Behind each mains converter board, 6.8 mm away, is an earthed steel wall. Solder joints at up to 400 V face it. We need an insulating layer on the wall, to IEC 62368-1; two in each supply, 8,000 a year.

Datum: the wall's front end and the board's middle line; along and across, in mm.
- The board runs from 45 to 430 and is 98 wide, with mains joints up to 43 from the middle line. Mains parts are at the front, the 50 V output at the rear end.
- Steel flanges, 1.2 thick, lie along the wall, 37 from the middle line on both sides. Another starts at 427.
- Pillars 5.4 across pass through at (149, 17), (171, −16), (260, −14) and (357, 0).
- Hexagon posts, 6 across flats, pass at (50, 0) and (193, 0).
- On the opposite wall the same pattern is upside down.

Foam strips are stuck on top. The air there is warm, and the material must not feed a flame.

A flat film does this, cut with a steel-rule die from flame-retardant polycarbonate and stuck to the wall. At 0.5 mm it is over the 0.4 mm that IEC 62368-1 asks of a single layer of reinforced insulation, and takes little of the 6.8 mm gap.

It is 72 mm wide, which leaves 1 mm to the flange on each side. It runs from 39 to 425 mm: 6 mm ahead of the board's mains end, and 2 mm short of the rear flange. The last 5 mm of the board, at the 50 V end, stay uncovered. So do 13 mm along each long edge, where some mains joints face bare steel. The flanges come within 5.6 mm of the board there; joints cut to 2 mm keep 3.6 mm of air, over the 1.5 mm that basic insulation between 230 V mains and earthed metal needs. The screws through the flanges end nearer, 3 mm from the board, but the closest mains joint is almost 7 mm to the side of one.

The four pillar holes are 6 mm, and the two post holes, at 50 and 193 mm, are 9 mm. One punch size of 7 mm for all six would clear the pillars by 0.8 mm all round, but the posts are 6.93 mm over their corners, which would leave them under 0.04 mm a side. A film stuck on by hand strays further, and a post would then clamp the film instead of meeting the wall. The pillars, too, would let it stray 0.8 mm, and the flanges would catch the edge of a film 73 mm wide, which has only 0.5 mm to them. In 6 mm holes the pillars hold it within 0.3 mm, or 0.6 mm at its front end if it sits askew, and it has 1 mm to posts and flanges. The foam strips are to be as long as the film is wide, so their designer is asked to cut them to 72 mm. Turned round, the same piece fits the opposite wall.

The model, in FreeCAD:

```python
"""Liner. Film between a converter and its side of the case. The wall's front end is at x = 3, the board's middle line at y = 0."""

import FreeCAD as App
import Part
from FreeCAD import Vector

EDGE = 8.5
FLOOR = 14
DECK = 118
ROOF = 201
BACK = 445
MID = (FLOOR + DECK) / 2
SIDE_SCREWS = {"front": [(13.5, 53), (13.5, 165)], "lid": [(27, ROOF - EDGE)], "step": [(153, 155), (153, 180)], "deck": [(y, DECK - EDGE) for y in (193, 305, 403)],
               "rear": [(BACK - EDGE, MID + j * 25) for j in (-1, 1)], "post": [(53, MID), (196, MID)], "floor": [(y, FLOOR + EDGE) for y in (58, 226, 394)]}
BOARD_X = (48, 433)
BOARD_HOLES = [(55, 42), (55, -42), (152, 17), (174, -16), (263, -14), (360, 0)]
LINER_W, LINER_T = 72, 0.5
PILLARS = [(x, y) for x, y in BOARD_HOLES if abs(y) < LINER_W / 2]
POSTS = [(x, 0) for x, _ in SIDE_SCREWS["post"]]
LINER_X = (BOARD_X[0] - 6, BOARD_X[1] - 5)
PILLAR_HOLE, POST_HOLE = 6, 9  # the pillars place the film; the posts must clear it, to bear on the wall

liner = Part.makeBox(LINER_X[1] - LINER_X[0], LINER_W, LINER_T, Vector(LINER_X[0], -LINER_W / 2, 0))
liner = liner.makeFillet(2, [e for e in liner.Edges if e.BoundBox.ZLength > LINER_T / 2])

holes = [Part.makeCylinder(PILLAR_HOLE / 2, LINER_T + 2, Vector(x, y, -1)) for x, y in PILLARS]
holes += [Part.makeCylinder(POST_HOLE / 2, LINER_T + 2, Vector(x, y, -1)) for x, y in POSTS]
liner = liner.cut(holes)

result = liner
Part.show(result)
```
